Two glass-filled nylon shells form one 27 mm wide pole of a circuit breaker, and this fastener holds them together for life. It passes through a bore that is 2.6 mm at its narrowest and about 3.1 mm at its widest, between two seats 5.2 mm across, each sunk 1 mm into an outer face. Neighbouring poles lie flat on those faces. Arc gas tries to part the shells in a short circuit; allow 100 N for one fastener. Setting it must not crack the plastic. The yearly need is 540,000.

With 25 mm between the seats and only 1 mm of depth for each head, a screw and nut would not fit. A solid rivet would swell in its bore as it is set and could split the glass-filled nylon.

I use brass tube, 2.5 mm outside with a 0.4 mm wall, cut to length, nickel plated and rolled over at both ends. Rolling a thin edge needs little force and leaves the shank its own size. The heads are 3.3 mm across and 0.4 mm thick. Each bears on a loose brass washer, 5 mm across, 0.3 mm thick and bored 2.6 mm, which overlaps the widest bore by about 0.95 mm all round. The shank between the heads is therefore 25.6 mm long, and the heads stay 0.3 mm below the outer faces.

The tube's section is 2.6 mm², so 100 N gives 38 MPa, which soft brass carries easily. Heads wide enough to cover the bore without washers would split: rolling the middle of the wall out from 2.1 mm to 4.4 mm across stretches the rim by 110%, and soft C260 gives only about 60%. At 3.3 mm the stretch is 57%. That leaves little in hand, so the tube is ordered annealed, and its cut ends are deburred before they are rolled. The washers are a separate piece, two to a rivet, or 1,080,000 a year.

CAD program (build123d, mm):

```python
"""Pole rivet."""

from build123d import *

PITCH = 27
RIVET_D = 2.5
RIVET_WALL = 0.4
RIVET_SEAT = 1
RIVET_HEAD_R = 1.65  # rolled out further, the soft brass would split
WASHER_T = 0.3  # a loose washer under each head covers the wide bore


def poly(*corners, mode=Mode.ADD):
    """A polygon; a third number rounds its corner."""
    face = Face(Wire.make_polygon([c[:2] for c in corners]))
    for a, b, radius in (c for c in corners if len(c) == 3):
        face = face.fillet_2d(radius, [face.vertices().sort_by_distance((a, b, 0))[0]])
    add(face if face.normal_at().Z > 0 else -face, mode=mode)


def round_piece(profile):
    with BuildPart() as piece:
        with BuildSketch(Plane.XZ):
            poly(*profile)
        revolve(axis=Axis.Z)
    return piece.part


length = PITCH

inner, outer, head = RIVET_D / 2 - RIVET_WALL, RIVET_D / 2, RIVET_HEAD_R
start, end = -WASHER_T, length - 2 * RIVET_SEAT + WASHER_T  # measured from the first seat

result = round_piece([(inner, start - 0.4, 0.4), (head, start - 0.4, 0.3), (head, start), (outer, start), (outer, end), (head, end),
                    (head, end + 0.4, 0.3), (inner, end + 0.4, 0.4)])
```
